A switch unit of up to 2.6 kg hangs by fixed hooks on the upper lip of a 35 x 7.5 rail. Two sliding latches reach behind the lower lip and keep the unit from coming forward. Sizes count down from the lower edge of the rail recess, and forward from the unit's back.
- It must snap on when the unit is pushed against the rail, and be drawn down 2.5 with a screwdriver from below.
- Engaged, it reaches 2 above the recess edge and leaves 1.3 for the rail's lip in front of it; the recess is 4 deep.
- Channel: 16.5 wide, 4 deep, open at the unit's lower edge, 32.2 down. Lips 1.8 thick narrow its back to 12.5, at 2.3 to 8.3 and 22.3 to 28.3 down.
- A fixed 4 mm pin stands on the centre line, 20 down, and ends 1.2 from the back.
- A spring, 2.5 across, pushes up from this pin with 2 to 4 N; it is 14 long with the latch engaged.
- Indoors; 40,000 a year.

The spring gives only 2 to 4 N, so the latch must slide easily without grease. Acetal does so against a plastic channel, and moulding suits 40,000 a year.

The tongue's back slopes at 45°. The rail's lip pushes on this slope and drives the latch down, so the unit snaps on without a tool. The tongue's front face is flat and holds the lip.

Wings 2 wide and 1.8 thick run in front of the channel's lips with 0.2 of play. They are 30 long, so both pairs of lips guide them.

One pocket in the front face holds both spring and pin. It is 4.3 wide round the pin and 2.7 wide for the spring. The step between these widths meets the pin after 2.5 of travel, so the pin is both spring seat and stop.

A 7 x 1.8 eye lies just below the unit's edge, where a screwdriver reaches it. Shallow pockets in the back even out the wall.

The model, in CadQuery:

```python
"""Rail latch, engaged. Y runs up from the lower edge of the rail recess, and Z forward from the latch's back, which lies 0.2 in front of the unit's back."""

import cadquery as cq

DRAFT = 0.5
BLEND, ROOT = 0.8, 0.5  # radii of the eye's corners, and inside the pockets in its back
RAIL_DEPTH = 4
RAIL_SLOT = 1.3
LATCH_W, LATCH_L, LATCH_T, LATCH_WING, LATCH_REACH = 12, 37, 3.6, 2, 2
LATCH_WING_L, LATCH_FLOOR, LATCH_PLAY, LATCH_EYE_Y, LATCH_EYE = 30, 0.9, 0.2, -34.4, (7, 1.8)
LATCH_CORES = [((-3.6, 3.6), -8.2, 1.7, 12.6), ((0,), -27.7, 8.8, 8)]  # xs, y, width and length of the pockets in its back
LATCH_PIN_D = 4
LATCH_PIN_Y = -20
LATCH_TRAVEL = 2.5
LATCH_TIP_T = RAIL_DEPTH - RAIL_SLOT - LATCH_PLAY
LATCH_SPRING = (2.5, 0.35, 22, 17, 14)

tip, pin_r = LATCH_TIP_T, LATCH_PIN_D / 2
seat, shoulder = LATCH_PIN_Y + pin_r + LATCH_SPRING[4], LATCH_PIN_Y + LATCH_TRAVEL + 1.5

latch = (
    cq.Workplane("YZ", origin=(-LATCH_W / 2, 0, 0))
    .polyline([(-LATCH_L, 0), (0, 0), (LATCH_REACH, tip - 0.5), (LATCH_REACH, tip), (0, tip), (0, LATCH_T), (-LATCH_L, LATCH_T)])
    .close()
    .extrude(LATCH_W)
)
wings = (
    cq.Workplane("XY", origin=(0, -LATCH_WING_L / 2, LATCH_T / 2))
    .rect(LATCH_W + 2 * LATCH_WING, LATCH_WING_L)
    .extrude(LATCH_T / 2)
    .edges("|Z")
    .fillet(1)
)
latch = latch.union(wings)

for start, end, width in ((LATCH_PIN_Y, seat, LATCH_SPRING[0] + 0.2), (LATCH_PIN_Y - pin_r, shoulder, LATCH_PIN_D + 0.3)):  # spring and stop pin
    pocket = (
        cq.Workplane("XY", origin=(0, (start + end) / 2, LATCH_FLOOR))
        .rect(width, end - start)
        .extrude(LATCH_T - LATCH_FLOOR)
        .edges("not >Z")
        .fillet(0.3)
    )
    latch = latch.cut(pocket)

for xs, y, width, length in LATCH_CORES:
    core = cq.Workplane("XY").rect(width, length).extrude(LATCH_T / 2, taper=DRAFT).edges("not <Z").fillet(ROOT)
    for x in xs:
        latch = latch.cut(core.translate((x, y, 0)))

eye = cq.Workplane("XY", origin=(0, LATCH_EYE_Y, 0)).rect(*LATCH_EYE).extrude(LATCH_T).edges("|Z").fillet(BLEND)
latch = latch.cut(eye)  # for a screwdriver

result = latch
```
